We need a battery lid for a small camera drone, opened by hand before every flight. Datum: ground z = 0, x forward, y = 0 on the centre line.

The bay is 36.6 wide. It runs from x = -22 back to the tail at x = -89, and down the tail to a sill at z = 88.7. In the middle its front edge bows back to x = -24.6, at a radius of 25.3 about the round badge at x = 0.7. The roof around it is at z = 137 at x = -22, 135 at x = -62 and 115 at the tail, crowned to a 140 radius.

Two axles lie along y at x = -14.5, z = 134.6, in wells that are free from y = ±14 to ±20.3 and x = -17.9 to -10.4. They are 2.6 high, with flats 1.8 apart fore and aft. The roof has 2.4 wide slots behind them at y = ±16.3. The lid must lift off when upright and rest open at 112 degrees.

On the tail is a nub 8 wide, z = 87.3 to 88.7, reaching x = -91. The pack ends at x = -78, below z = 115.4, and pushes back with 5 N in a steep climb. Yearly need: 40,000.

The lid has to hinge, lift off, latch and hold the pack forward, all in one piece, so I mould it in PC-ABS. It is a 1.3 mm skin that lies 0.12 mm over the roof and turns down the tail.

Each knuckle has a 2.8 mm eye with a 2.1 mm throat that faces forward when shut. The 2.6 mm high axle cannot leave. Upright, the throat faces down and the 1.8 mm width slips out. Two 1 mm ribs behind the knuckles run in the roof's slots and carry them when someone pushes the open lid too far.

The latch is a tongue 14 mm wide, 2.2 mm thick at its root and free over 26 mm. To pass the nub it bends about 1.5 mm at 22.7 mm from the root: strain 1.5 x 2.2 x 1.5 / 22.7² = 1%, at roughly 10 N.

Two inner ribs end 0.6 mm behind the pack. Eight slots open the bay to the air.

The part in FreeCAD (millimetres):

```python
"""Hatch."""

import math
import FreeCAD as App
import Part
from FreeCAD import Vector

SEAM = 111  # the tail face leans by 1 degree about this height
WALL = 1.4
RIB = 1
DRAFT = 0.6
ROOT = 0.5
TAIL = -89
ROOF = [(-94, 109), (-89, 115), (-80, 124.8), (-72, 131.2), (-62, 135), (-46, 136.7), (-20, 137.1), (2, 137.2), (22, 136.3), (41, 134.5), (59, 131.9), (77, 128.2), (90, 123.8), (99, 118.9), (108.8, 112.8), (112, 110.6)]
ROOF_RADIUS = 140
BELLY_Z = 87.3
BADGE_X = 0.7
HATCH_T, HATCH_GAP, HATCH_ARC = 1.3, 0.12, 23.6
HATCH_HALF, HATCH_WIDE, HATCH_STEP, HATCH_BOTTOM, HATCH_TOP = 20, 22, (-46, -52), BELLY_Z, 141
HATCH_FIN = [(-44, -0.5), (-56, 1.1), (-67, 3.5), (-78, -0.5)]  # x, height
HATCH_FIN_Y = (10.5, 14.5, 17.5, 21.5)
HATCH_SLOT_X, HATCH_SLOT_PITCH, HATCH_SLOT_Y, HATCH_SLOT, HATCH_SLOT_SWEEP = -38.4, 4.5, 12.2, (1.4, 6.4), 11
HINGE_X = -14.5
HINGE_Z = 134.6
KNUCKLE = 3.1
KNUCKLE_FROM = 14.3
EYE_D = 2.8
THROAT = 2.1
TONGUE, TONGUE_T, TONGUE_ROOT, TONGUE_TIP, TONGUE_SLIT = 14, 2.2, 110, BELLY_Z - 3.5, 1.2  # the latch
NUB_WIDTH = 8
NUB_PLAY = 0.3
HATCH_RIB_Y, HATCH_RIB_Z = 15, 100
SPAR_Y = 16.3
SPAR_Z = 130
SPAR_TO = -50
SPAR_RAMP = 22
BATTERY, BATTERY_X, BATTERY_Z = (105, 34, 24), -25.5, 91.4
BATTERY_REAR = BATTERY_X - BATTERY[0] / 2


def block(x0, x1, y0, y1, z0, z1):
    return Part.makeBox(abs(x1 - x0), abs(y1 - y0), abs(z1 - z0), Vector(min(x0, x1), min(y0, y1), min(z0, z1)))


def polygon(points):
    """A closed wire through these points."""
    points = [Vector(*p) for p in points]
    return Part.makePolygon(points + points[:1])


def prism(points, y0, y1):
    """A profile of (x, z) points, extruded from y0 to y1."""
    return Part.Face(polygon([(x, y0, z) for x, z in points])).extrude(Vector(0, y1 - y0, 0))


def rib(x0, x1, y0, y1, z0, z1, draft=DRAFT):
    """A block of that plan at z0, that grows by the draft toward z1."""
    grow = abs(z1 - z0) * math.tan(math.radians(draft))
    (x0, x1), (y0, y1) = sorted((x0, x1)), sorted((y0, y1))
    return Part.makeLoft([polygon([(x0 - g, y0 - g, z), (x1 + g, y0 - g, z), (x1 + g, y1 + g, z), (x0 - g, y1 + g, z)]) for g, z in ((0, z0), (grow, z1))], True, True)


def pair(shape):
    return [shape, shape.mirror(Vector(0, 0, 0), Vector(0, 1, 0))]


def spline(points):
    curve = Part.BSplineCurve()
    curve.interpolate([Vector(*p) for p in points])
    return curve


def beside(points, distance):
    """The points of a curve that runs so far to the left of the spline through these."""
    curve = spline([(x, y, 0) for x, y in points])
    edge = curve.toShape()
    ways = [edge.tangentAt(u) for u in curve.getKnots()]  # the knots are at the points
    return [(x - w.y * distance, y + w.x * distance) for (x, y), w in zip(points, ways)]


roof_line = spline([(x, z, 0) for x, z in ROOF]).toShape().discretize(401)


def roof_z(x, y):
    a, b = next((a, b) for a, b in zip(roof_line, roof_line[1:]) if b.x >= x)
    return a.y + (b.y - a.y) * (x - a.x) / (b.x - a.x) - y * y / 2 / ROOF_RADIUS


def roof(inset):
    """All that lies under the crowned roof."""
    crown = beside(ROOF, -inset)
    wires = []
    for y in (-45, 0, 45):
        top = [Vector(x, y, z - y * y / 2 / ROOF_RADIUS) for x, z in crown]
        under = Part.makePolygon([top[-1], Vector(top[-1].x, y, 70), Vector(top[0].x, y, 70), top[0]])
        wires.append(Part.Wire([spline(top).toShape(), *under.Edges]))
    return Part.makeLoft(wires, True, False)


def keyhole():
    """The eye of the left knuckle. Its throat points forward while the hatch is shut, and down when it is upright."""
    eye = Part.makeCylinder(EYE_D / 2, 30, Vector(HINGE_X, KNUCKLE_FROM, HINGE_Z), Vector(0, 1, 0))
    throat = block(HINGE_X, HINGE_X + KNUCKLE + 1, KNUCKLE_FROM, KNUCKLE_FROM + 30, HINGE_Z - THROAT / 2, HINGE_Z + THROAT / 2)
    return eye.fuse(throat).removeSplitter()


def hatch_cover(out):
    """All within a face that stands so far outside the roof and the tail."""
    lean = (SEAM - 80) * math.tan(math.radians(1))
    body = prism([(TAIL - out - lean, 80), (0, 80), (0, 2 * SEAM - 80), (TAIL - out + lean, 2 * SEAM - 80)], -30, 30)
    return body.common(roof(-out))


def hatch_fin(inset):
    """The left fin, so far inside its outer faces."""
    wires = []
    for x, high in HATCH_FIN:
        across = [y + s * 0.6 * inset for y, s in zip(HATCH_FIN_Y, (1, 1, -1, -1))]
        top = [(x, y, roof_z(x, y) + HATCH_GAP + HATCH_T + up - 1.1 * inset) for y, up in zip(across, (-0.6, high, high, -0.6))]
        wires.append(polygon([*top, (x, across[-1], top[-1][2] - 3), (x, across[0], top[0][2] - 3)]))
    return Part.makeLoft(wires, True, True)


def hatch_spar():
    """The left of two ribs that carry the knuckles when the open hatch is pushed against the roof. It runs out under the fin."""
    spar = rib(HATCH_FIN[2][0], HINGE_X - EYE_D / 2 - 0.3, SPAR_Y - RIB / 2, SPAR_Y + RIB / 2, SPAR_Z, HATCH_TOP)
    slope = math.tan(math.radians(SPAR_RAMP))
    spar = spar.cut(prism([(SPAR_TO + 10, SPAR_Z - 10 * slope), (SPAR_TO - 40, SPAR_Z + 40 * slope), (SPAR_TO - 40, SPAR_Z - 10 * slope)], 0, 30))
    return spar.common(hatch_cover(HATCH_GAP + HATCH_T / 2).fuse(hatch_fin(HATCH_T / 2)))


def hatch_rib():
    """The left of two that keep the battery forward."""
    return rib(TAIL - 3, BATTERY_REAR - 0.6, HATCH_RIB_Y - RIB / 2, HATCH_RIB_Y + RIB / 2, HATCH_RIB_Z, 135, 0.5).common(hatch_cover(HATCH_GAP + HATCH_T / 2))


def hatch_outline(z):
    """The plan of the hatch at that height. It grows by the draft from the top down."""
    grow = (HATCH_TOP - z) * math.tan(math.radians(DRAFT))
    shift = grow * math.tan(math.atan2(HATCH_WIDE - HATCH_HALF, HATCH_STEP[0] - HATCH_STEP[1]) / 2)
    front = HINGE_X + grow
    edge = [(front, HATCH_HALF + grow), (HATCH_STEP[0] + shift, HATCH_HALF + grow), (HATCH_STEP[1] + shift, HATCH_WIDE + grow), (TAIL - 5 - grow, HATCH_WIDE + grow)]
    radius = HATCH_ARC - grow
    y = math.sqrt(radius ** 2 - (BADGE_X - front) ** 2)
    left = [(front, y), *edge]
    points = [Vector(x, y, z) for x, y in left] + [Vector(x, -y, z) for x, y in reversed(left)]
    arc = Part.Arc(points[-1], Vector(BADGE_X - radius, 0, z), points[0])
    return Part.Wire([*Part.makePolygon(points).Edges, arc.toShape()])


def hatch_slot(x, y, angle):
    r, half = HATCH_SLOT[0] / 2, (HATCH_SLOT[1] - HATCH_SLOT[0]) / 2
    a, b, c, d = Vector(-half, -r, 0), Vector(half, -r, 0), Vector(half, r, 0), Vector(-half, r, 0)
    wire = Part.Wire([
        Part.LineSegment(a, b).toShape(),
        Part.Arc(b, Vector(half + r, 0, 0), c).toShape(),
        Part.LineSegment(c, d).toShape(),
        Part.Arc(d, Vector(-half - r, 0, 0), a).toShape(),
    ])
    slot = Part.Face(wire).extrude(Vector(0, 0, 12))
    slot.Placement = App.Placement(Vector(x, y, 130), App.Rotation(Vector(0, 0, 1), angle))
    return slot


# the back of the latch's tongue
back = TAIL - HATCH_GAP - HATCH_T + TONGUE_T
inside = prism([(TAIL - 3, BATTERY_Z - 1.5), (TAIL - 0.7, BATTERY_Z - 1.5), (back - 0.6, BATTERY_Z + 1.5), (back, TONGUE_ROOT), (back + 0.2, 122), (TAIL - 3, 122)], -(TONGUE / 2 - 0.1), TONGUE / 2 - 0.1)
inside = inside.common(hatch_cover(HATCH_GAP + HATCH_T / 2))

# a round knuckle with a square corner up into the hatch
rear, top = Vector(HINGE_X - KNUCKLE, 0, HINGE_Z), Vector(HINGE_X, 0, HINGE_Z + KNUCKLE)
low = KNUCKLE * math.sqrt(0.5)
knuckle = Part.Face(Part.Wire([
    Part.Arc(rear, Vector(HINGE_X + low, 0, HINGE_Z - low), top).toShape(),
    *Part.makePolygon([top, Vector(HINGE_X, 0, HINGE_Z + 8), Vector(HINGE_X - KNUCKLE, 0, HINGE_Z + 8), rear]).Edges,
])).extrude(Vector(0, 30, 0))
knuckle = knuckle.common(rib(-30, 0, KNUCKLE_FROM + 0.1, HATCH_HALF - 0.1, HINGE_Z - KNUCKLE, HATCH_TOP))
knuckle = knuckle.common(hatch_cover(HATCH_GAP + HATCH_T - 0.1)).removeSplitter()
knuckles = pair(knuckle)

shell = hatch_cover(HATCH_GAP + HATCH_T).fuse(pair(hatch_fin(0)))
shell = shell.cut([hatch_cover(HATCH_GAP), *pair(hatch_fin(HATCH_T))])
shell = shell.common(Part.makeLoft([hatch_outline(HATCH_TOP), hatch_outline(TONGUE_TIP)], True, True))
beside_tongue = block(TAIL - 5, TAIL + 5, TONGUE / 2, 30, 80, HATCH_BOTTOM)
beside_tongue = beside_tongue.fuse(block(TAIL - 5, TAIL + 5, TONGUE / 2, TONGUE / 2 + TONGUE_SLIT, 80, TONGUE_ROOT)).removeSplitter()
shell = shell.cut(pair(beside_tongue))
shell = shell.cut(block(TAIL - 5, TAIL + 5, -NUB_WIDTH / 2 - NUB_PLAY, NUB_WIDTH / 2 + NUB_PLAY, BELLY_Z - NUB_PLAY, BELLY_Z + WALL + NUB_PLAY))

ribs = [*pair(hatch_rib()), *pair(hatch_spar())]
hatch = shell.fuse(ribs)
# the long edges where the ribs meet the shell
ribs = Part.makeCompound(ribs)
roots = []
for e in hatch.Edges:
    if e.Length > 3:
        middle = Part.Vertex(e.valueAt((e.FirstParameter + e.LastParameter) / 2))
        if ribs.distToShape(middle)[0] < 0.01 and shell.distToShape(middle)[0] < 0.01:
            roots.append(e)
hatch = hatch.makeFillet(ROOT, roots)

hatch = hatch.fuse(inside)
hatch = hatch.fuse(knuckles)
slots = [hatch_slot(HATCH_SLOT_X + k * HATCH_SLOT_PITCH, s * HATCH_SLOT_Y, 90 + s * HATCH_SLOT_SWEEP) for s in (1, -1) for k in range(4)]
hatch = hatch.cut(slots)
hatch = hatch.cut(pair(keyhole()))

result = hatch
Part.show(result)
```
